The moving front of a three-pole fuse switch holds three size 000 fuses and travels 25 mm straight out, so that their blades leave the fixed contacts. 40,000 a year; 690 V, warm from 27 W of fuse loss.

Positions when shut, in mm from the board face (d), lower end (z) and middle (x):
- Fuse centres x ±11.75, z 54, rear blade edge d 38.3; x 0, z 130, edge d 24. Lugs, 23.5 either side of the centre, have necks 6 wide, about 35 to 37 ahead of that edge, and heads 10 wide in front of them. Fuses go in and out by hand and must not drop out.
- Two links drive it at d 63.2, z 93.2, with 7 mm bores from x 19.2 to 23.5; 150 N each.
- Fixed guide channels at x ±16, z 96.9 to 106.9, d 14 to 69.
- The handle's arms lie along both flanks, inner faces at x ±19.2. When shut, their 3.5 mm holes at d 63.3, z 161.5 take the carrier's detent pips.
- A window slides 8 up its front on runners 5 long, from z 20 and 62, d 77.7 to 79.5, reaching in to x ±21.8. The fuses must be visible behind it.

Holding live fuses, guiding and being driven all fall on one piece, so it is injection moulded in PA6-GF30 V0. The core forms the fuse bays, and side slides form the trunnions and runner slots.

Each fuse slides by its lugs into two forks, 1.7 mm thick with a 6.4 mm gap for the 6 mm neck. A spring finger 1 mm thick and 11 mm long then snaps behind one lug. It bends 0.7 mm over 10 mm, about 1.1 % strain, and its 45 degree faces let the fuse out again by hand.

The links turn on moulded trunnions of 6.85 mm. At 150 N with the load at most 4.6 mm from the flank, bending stays below 25 MPa even with the 3.96 mm pin bore.

Two long tongues close to the links' line keep the carrier straight; when open they are still about 27 mm in their channels. The runner slots are 13.2 mm long: 5 for the runner, 8 for travel and 0.2 play.

The part in build123d (millimetres):

```python
"""Carrier. Depth d runs along -Y from the board face; z = 0 is the switch's lower end, 8.5 below the carrier's."""

from functools import cache
from math import radians, sqrt, tan
from build123d import *

WIDTH = 49.5
HEIGHT = 174.5
HALF = WIDTH / 2
WALL, PLAY, DRAFT = 1.5, 0.2, 0.5
LEAN = tan(radians(DRAFT))
FRONT = Plane.XZ
SIDE = Plane(origin=(0, 0, 0), x_dir=(0, -1, 0), z_dir=(-1, 0, 0))
FUSE_X, LOWER_Z, UPPER_Z, LOWER_BLADE, UPPER_BLADE = 11.75, 54, 130, 38.3, 24
FUSES = [(-FUSE_X, LOWER_Z, LOWER_BLADE), (0, UPPER_Z, UPPER_BLADE), (FUSE_X, LOWER_Z, LOWER_BLADE)]
LUG_NECK, LUG_HEAD, FORK_RISE, FORK_T = 6, 10, 35, 1.7
FORKS = [(20.5, 22.2, 25), (-27.5, -26, -20.8)]  # root, seat and tip, from the fuse's middle away from the waist
CATCH_ROOT, CATCH_TIP, CATCH_T, CATCH_NOSE, CATCH_RISE = 36, 25, 1, 0.9, (38.7, 43.7)
FOOT_H = 8.5
PANEL_D = 25
PANEL_Z = 31
CHIN_D = 65.5
FLANK, TOP_Z, TOP_R, WAIST_Z, RIM_D, CHEEK_Z = 19.2, 173.5, 5, (LOWER_Z + UPPER_Z) / 2, 56.5, 56
SHOULDER_D, SHOULDER_Z, NOSE, NOSE_Z = 75, 87.7, 22.5, 76
FACE_LOW, FACE_UP, SLOPE_Z = 84.3, 70.8, (83, 108)
SPINE, BAY, BARRIER, WELL_Z = 4.5, 7.3, 1.05, 85.5
BARRIER_TONGUES = [(18.5, 41.5), (69, 87.8)]  # they pass through the deck beside the fuses' end plates
GUIDE_X = 14.9
GUIDE_Z = (96.9, 106.9)
GUIDE_PLAY = 0.1
GUARD_Z = (116, 127, 138)
LAP_X, LAP_Z, LAP_D = (22.25, 24.05), (21.3, 35.9), 70.5  # the base laps behind the side panels beside the fuses' end plates
LIP = [(8, 19), (15.5, 11.7)]
FLUTE_PITCH = 2.3
LOWER_VENTS = (35.8, 14, (36, 83), (47.8, 67.5))
SLOPE_VENT_X = (-8.5, -5, 0, 5, 8.5)
DIMPLE_Z = 71.5
WINDOW_SLIDE = 8
RUNNER_Z = (20, 62)
RUNNER_L = 5
RUNNER_SLOT = (77.5, 79.65)
CLICK_Z = 163
CLICK_X = 13.55
CLICK = 0.7
PIVOT = (22.5, 63)
SWING = 46
REAR_EYE, FRONT_EYE, EYE_R, EYE_BORE = (14.5, 94.5), (63.2, 93.2), 7.2, 7
ARM_IN = 19
BAR_D = (74, 84)
TRUNNION_END = 23.6
SHUT_HOLE = (63.3, 161.5)
OPEN_HOLE = (32.8, 145.8)
DETENT = 3.5
PIN_SHANK = 4
PIN_TIGHT = 0.04
PIP_TOP = 20
DETENT_ROOT = 148.5
DETENT_W = 5
DETENT_SLIT = 0.8
JAW_DROP = 10
MID, HIGH = UPPER_BLADE - JAW_DROP, LOWER_BLADE - JAW_DROP
UPPER_DECK, LOWER_DECK = MID + 0.1, HIGH + 0.3
CHUTE_TOP = 34


def mirrored(half):
    """A symmetric run of points from its right half."""
    return [(-p[0], *p[1:]) for p in half[::-1]] + half


def rect(u0, u1, v0, v1, r=0):
    return [(u0, v0, r), (u1, v0, r), (u1, v1, r), (u0, v1, r)]


def disc(u, v, across):
    r = across / 2
    return [(u + r, v), (u, v + r, u - r, v), (u, v - r, u + r, v)]


def turned(point, centre, angle):
    return tuple((Vector(point) - centre).rotate(Axis.Z, angle) + centre)[:2]


def outline(points):
    """A face through corners (u, v), rounded corners (u, v, r) or arcs (through u, v, to u, v)."""
    with BuildSketch() as sketch:
        with BuildLine():
            if all(len(p) < 4 for p in points):
                FilletPolyline([p[:2] for p in points], radius=[sum(p[2:]) for p in points], close=True)
            else:
                for a, b in zip(points, points[1:] + points[:1]):
                    if len(b) == 4:
                        ThreePointArc(a[-2:], b[:2], b[2:])
                    elif a[-2:] != b:
                        Line(a[-2:], b)
        make_face()
    face = sketch.face()
    return face if face.normal_at().Z > 0 else -face


def pad(points, start, end, mode=Mode.ADD, on=FRONT, draft=DRAFT, pair=False):
    """Extrudes an outline from start to end, narrowing by the draft; pair repeats it on the other side."""
    solid = Solid.extrude(outline(points), (0, 0, abs(end - start)))
    if draft:
        solid = solid.draft(solid.faces().filter_by(Plane.XY, reverse=True), Plane.XY, draft)
    solid = on.offset(start) * (solid if end > start else solid.mirror(Plane.XY))
    return solid if mode == Mode.PRIVATE else add([solid, solid.mirror(Plane.YZ)] if pair else solid, mode=mode)


def pocket(points, mouth, floor, **how):
    return pad(points, mouth, floor, Mode.SUBTRACT, **how)


def across(points, mode, half=WIDTH):
    """Extrudes a side outline from flank to flank."""
    return pad(points, -half, half, mode, SIDE, 0)


def flank(x, d):
    """The drafted left flank that lies x from the middle at depth d."""
    return Plane(origin=(-x - d * LEAN, 0, 0), x_dir=(LEAN, -1, 0), z_dir=(-1, -LEAN, 0))


def slots(plane, depths, z0, z1, wide, deep):
    """Upright slots in both flanks."""
    with BuildSketch(plane.offset(0.2)) as sketch:
        with Locations([(d, (z0 + z1) / 2) for d in depths]):
            SlotOverall(z1 - z0, wide, rotation=90)
    mirror(extrude(sketch.sketch, -deep - 0.2, mode=Mode.PRIVATE), Plane.YZ, mode=Mode.SUBTRACT)
    extrude(sketch.sketch, -deep - 0.2, mode=Mode.SUBTRACT)


def vents(plane, first, count, fluted, opened):
    """A field of flutes, every second one open over its middle."""
    depths = [first + i * FLUTE_PITCH for i in range(count)]
    slots(plane, depths, *fluted, 1.2, 0.35)
    slots(plane, depths[1:12:2], *opened, 1.7, WALL + 0.4)


def behind_face(lift=0):
    """All that lies behind the carrier's stepped front."""
    return [(0, 0), (FACE_LOW + lift, 0), (FACE_LOW + lift, SLOPE_Z[0], 15), (FACE_UP + lift, SLOPE_Z[1], 15), (FACE_UP + lift, HEIGHT), (0, HEIGHT)]


def arch(half, z0, z1, r):
    return mirrored([(half, z0), (half, z1, r)])


LINK_L = (Vector(FRONT_EYE) - REAR_EYE).length
OPEN_EYE = turned(REAR_EYE, PIVOT, -SWING)
STROKE = OPEN_EYE[0] + sqrt(LINK_L**2 - (FRONT_EYE[1] - OPEN_EYE[1]) ** 2) - FRONT_EYE[0]
OPEN_PIP = tuple(Vector(turned(OPEN_HOLE, PIVOT, -SWING)) - (STROKE, 0))[:2]


def outward(x, z, s, points):
    """An outline about the fuse at x, z, drawn upward (s = 1) or downward (s = -1)."""
    return [(x + u, z + s * v, *r) for u, v, *r in points]


@cache
def carrier_room():
    """The hollow behind the carrier's front, without its ribs."""
    rear = RIM_D + PLAY
    with BuildPart() as room:
        pad(rect(-23.1, 23.1, FOOT_H + 2, SHOULDER_Z - 2.8), PANEL_D + PLAY, SHOULDER_D - WALL)
        pad(rect(-23.1, 23.1, FOOT_H + 2, WAIST_Z), PANEL_D + PLAY, rear)
        pad(arch(FLANK - 1.9, WELL_Z + WALL, TOP_Z - 1.8, TOP_R - 1.8), rear, FACE_LOW)
        pad(rect(1.9 - FLANK, FLANK - 1.9, NOSE_Z, WAIST_Z), rear, SHOULDER_D - WALL)
        pad(mirrored([(14, 11), (8, 19.3), (SPINE - 1.3, 19.3), (SPINE - 1.3, WAIST_Z)]), SHOULDER_D - WALL, FACE_LOW)
        across(behind_face(-WALL), Mode.INTERSECT)
    return room.part


@cache
def carrier_wells():
    """The openings through which the fuses are seen and probed."""
    with BuildPart() as wells:
        for points in ([(SPINE, 35.4, 1), (SPINE, 21, 1), (9, 21, 2), (16, 12.6, 2), (FLANK, 12.6, 1), (FLANK, 35.4, 1)],
                       rect(SPINE, FLANK, 37.3, 69.5, 1),
                       [(SPINE, 72), (FLANK, 72, 0.5), (FLANK, 74.5), (FLANK - 1.8, NOSE_Z), (FLANK - 1.8, WELL_Z, 0.5), (SPINE + 2, WELL_Z), (SPINE, WELL_Z - 3)]):
            pad(points, FACE_LOW, LOWER_BLADE + FORK_RISE, pair=True)
        for z0, z1 in ((104, 150.5), (152.1, UPPER_Z + CATCH_ROOT + 0.5)):
            pad(rect(-BAY, BAY, z0, z1, 0.5), SHOULDER_D, UPPER_BLADE + FORK_RISE)
        for x, z0, z1, d in ((0, 142.7, 151, UPPER_BLADE), (FUSE_X, 65.5, 70, LOWER_BLADE), (FUSE_X, 14, 24.1, LOWER_BLADE)):
            pocket(rect(x - 1.6, x + 1.6, z0, z1), d + FORK_RISE, FACE_LOW, pair=bool(x))  # a rib stays behind each shut probe hole
    return wells.part


def window_edge(z):
    """Half the width of the window's tapering neck."""
    return 16.5 - (z - 105) * 0.075


def fuse_holder(x, z, d):
    """The fuse slides toward the waist into two forks; seat and spring finger hold the same lug, whatever its length"""
    s, way, neck, head = -1 if x < 0 else 1, -1 if x else 1, LUG_NECK / 2 + PLAY, LUG_HEAD / 2 + PLAY
    for root, seat, tip in FORKS:
        fork = mirrored([(BAY + 0.3, root), (BAY + 0.3, tip), (neck, tip, 0.5), (neck, seat)])
        pad(outward(x, z, way, fork), d + FORK_RISE, d + FORK_RISE + FORK_T)
    finger = [(head, CATCH_TIP), (head + CATCH_T, CATCH_TIP), (head + CATCH_T, CATCH_ROOT, 0.4), (BAY + 0.3, CATCH_ROOT), (BAY + 0.3, CATCH_ROOT + WALL), (head, CATCH_ROOT + WALL)]
    pad(outward(x, z, way, [(s * u, *v) for u, *v in finger]), d + CATCH_RISE[0], d + CATCH_RISE[1], draft=0)
    nose = outward(d, z, way, rect(*CATCH_RISE, CATCH_TIP, CATCH_TIP + 2.2))  # its faces of 45 degrees let go at about 8 N
    pad(nose, -x - s * head, -x - s * (head - CATCH_NOSE), on=SIDE, draft=45)


def trunnions(place, root):
    """Moulded studs carry the links; the pins in their bores only keep the links on"""
    pad(disc(*place, EYE_BORE - 0.15), root, TRUNNION_END, on=SIDE, pair=True)
    pocket(disc(*place, PIN_SHANK - PIN_TIGHT), TRUNNION_END, ARM_IN, on=SIDE, draft=0, pair=True)


rear, panel = RIM_D + PLAY, HALF - (PANEL_D + PLAY) * LEAN
with BuildPart() as carrier:
    pad(rect(-panel, panel, FOOT_H, SHOULDER_Z + 0.3, 0.8), PANEL_D + PLAY, SHOULDER_D)
    across([(SHOULDER_D - 4, SHOULDER_Z), (SHOULDER_D + 0.1, SHOULDER_Z, 2.5), (SHOULDER_D + 0.1, NOSE_Z), (FACE_LOW, WAIST_Z)], Mode.SUBTRACT)
    pad(arch(FLANK - PLAY, NOSE_Z - 6, TOP_Z - 0.3, TOP_R - 0.3), rear, FACE_LOW + 1)
    across(behind_face(), Mode.INTERSECT)
    front = [f for f in carrier.faces() if f.normal_at().Y < -0.8 and abs(f.center().X) < 1 and f.center().Z > NOSE_Z - 6]
    fillet([e for f in front for e in f.edges() if abs(e.center().X) > 10 or e.center().Z > TOP_Z - 1], 1.8)
    # The nose on which the window slides, and the lip on which it rests
    pad(rect(-NOSE, NOSE, FOOT_H + 1, NOSE_Z), SHOULDER_D, FACE_LOW)
    for z in RUNNER_Z:
        pocket(rect(NOSE - 0.9, HALF, z - PLAY, z + RUNNER_L + WINDOW_SLIDE), *RUNNER_SLOT, draft=0, pair=True)
    z0, z1 = CLICK_Z + 0.1, CLICK_Z + WINDOW_SLIDE - 0.1  # the window's spring tongues click off either end of these cams
    pad([(CLICK_X, z0), (CLICK_X - CLICK, z0 + 1), (CLICK_X - CLICK, z1 - 1), (CLICK_X, z1), (CLICK_X + 1, z1), (CLICK_X + 1, z0)], FACE_UP, FACE_UP + WALL, pair=True)
    chin, lip = HALF - SHOULDER_D * LEAN, FACE_LOW + PLAY + WALL
    pad(mirrored([(chin, FOOT_H + 0.45, 0.8), (chin, LIP[1][1]), (*LIP[1], 6), (*LIP[0], 2)]), SHOULDER_D, lip)
    pocket([(NOSE + 0.1, 1.1 - FACE_LOW), (NOSE + 0.1, -FACE_LOW - 0.1), (NOSE - 1.1, -FACE_LOW - 0.1)], LIP[1][1], NOSE_Z, on=Plane.XY, draft=0, pair=True)
    pocket([(HALF, 3 - lip), (24.1, 3 - lip), (24.1, -lip - 0.05, 2.6), (21, -lip - 0.05), (21, -lip - 1), (HALF, -lip - 1)], FOOT_H, 12, on=Plane.XY, draft=0, pair=True)
    pocket([(-20, 5.5), (0, 10.3, 20, 5.5)], lip, lip - 6, draft=12)
    add(carrier_room(), mode=Mode.SUBTRACT)
    # The side panels follow the base's flanks and are notched for the links
    across([(0, 0), (CHIN_D + PLAY, 0), (CHIN_D + PLAY, PANEL_Z + 0.15, 4), (PANEL_D + PLAY, PANEL_Z + 0.5, 4), (PANEL_D + PLAY, SHOULDER_Z - 0.4, 2.5),
            (rear, SHOULDER_Z), (rear, WAIST_Z), (0, WAIST_Z)], Mode.SUBTRACT)
    pocket(disc(*FRONT_EYE, 2 * EYE_R + 1.2), HALF, FLANK - PLAY, on=SIDE, pair=True)
    for top, d in ((CHEEK_Z + 0.5, PANEL_D + 6), (LAP_Z[1], LAP_D)):  # rebate for the base's lap
        pocket(rect(FLANK, LAP_X[1] - 0.12, LAP_Z[0], top), PANEL_D, d + PLAY, pair=True)
    vents(flank(HALF, 0), *LOWER_VENTS)
    # Wall between the lower fuses and frame of the upper bay
    end = BARRIER_TONGUES[1][1]
    pad(rect(-BARRIER, BARRIER, 10.65, end), FACE_LOW - 5, LOWER_DECK + WALL + 0.3)
    across([(FACE_LOW - 5, 10.65), (FACE_LOW - 1, 10.65), (FACE_LOW - 1, SLOPE_Z[0]), (FACE_LOW - 3.5, end), (FACE_LOW - 5, end)], Mode.ADD, BARRIER)
    pocket(rect(-2, 2, FOOT_H, 11.8), PANEL_D, CHIN_D + PLAY)
    for z0, z1 in BARRIER_TONGUES:
        pad(rect(-BARRIER, BARRIER, z0, z1), FACE_LOW - 5, PANEL_D)
    pad(rect(-BAY - 1.3, BAY + 1.3, 102.3, UPPER_Z + CATCH_ROOT + 1.8), FACE_UP, UPPER_BLADE + FORK_RISE)
    across([(FACE_UP, 102.3), (FACE_UP + 2.5, 102.3), (FACE_UP, SLOPE_Z[1])], Mode.ADD, BAY + 1.3)
    # Guide tongues with pointed ends, 27 in their channels when open; ribs keep a finger out of the gap at the rim
    (z0, z1), root, tip = GUIDE_Z, FACE_UP + 7, UPPER_DECK + 2
    flare = (root - UPPER_DECK) * LEAN - GUIDE_PLAY
    tongue = pad(rect(GUIDE_X + 0.1, FLANK - 1.6, z0 - flare, z1 + flare), root, tip, Mode.PRIVATE)
    tongue &= across([(root - WALL, z0 - 0.5), (FACE_UP, z1 + 0.5), (tip + 2.3, z1 + 0.5), (tip, z1 - 1), (tip, z0 + 1), (tip + 2.3, z0 - 0.5)], Mode.PRIVATE)
    add([tongue, tongue.mirror(Plane.YZ)])
    for z in GUARD_Z:
        pad(rect(15.4, FLANK - 1.7, z - 2, z + 2), FACE_UP - 1, RIM_D - STROKE - 4, pair=True)
    pad(rect(13, 14.8, 146, 165), FACE_UP - 1, RIM_D - STROKE, pair=True)
    pad(rect(3.8, 5.3, UPPER_Z + CATCH_ROOT + 1, TOP_Z - 1.65), FACE_UP - 1, MID + CHUTE_TOP + 2.3, pair=True)
    add(carrier_wells(), mode=Mode.SUBTRACT)
    for z0, z1 in ((104.5, 107.5), (116.5, 148.5), (150.2, 163)):
        pocket([(BAY + 1.4, z0), (window_edge(z0) - 0.6, z0), (window_edge(z1) - 0.6, z1), (BAY + 1.4, z1)], SHOULDER_D, FACE_UP - 2, draft=0, pair=True)
    for x in SLOPE_VENT_X:
        pocket(rect(x - 0.9, x + 0.9, 91, 102 if x else 99, 0.8), FACE_LOW, FACE_UP, draft=0)
    for fuse in FUSES:
        fuse_holder(*fuse)
    # Trunnions for the links' front eyes, the dimple in the spine and the line across each flank
    trunnions(FRONT_EYE, FLANK - 1)
    pocket(disc(0, DIMPLE_Z, 5), FACE_LOW, FACE_LOW - 0.5, draft=30)
    pad(disc(0, DIMPLE_Z, 2), FACE_LOW - 0.5, FACE_LOW - 0.1, draft=30)
    pocket([(rear, 123.9), (63, 124.5, 69, 124.2), (69, 124.7), (63, 125, rear, 124.4)], FLANK, FLANK - 0.5, on=SIDE, draft=0, pair=True)
    # Shut, pips on spring tongues click 0.5 into the arms' holes
    (d, z), w = SHUT_HOLE, DETENT_W / 2
    slit = [(w, z + w), (w, DETENT_ROOT), (w + DETENT_SLIT, DETENT_ROOT), (w + DETENT_SLIT, z + w + DETENT_SLIT)]
    pocket([(d + u, v) for u, v in mirrored(slit)], FLANK, FLANK - 2.3, on=SIDE, draft=0, pair=True)
    pad(disc(d, z, DETENT + 0.7), FLANK - 0.35, ARM_IN + (BAR_D[1] - d) * LEAN + 0.5, on=SIDE, draft=48, pair=True)
    # Open, these pips lie in the arms' reliefs and steady the carrier when it is carried by the handle
    pad(disc(*OPEN_PIP, DETENT + 0.3), FLANK - 0.35, PIP_TOP, on=SIDE, draft=20, pair=True)

result = carrier.part
```
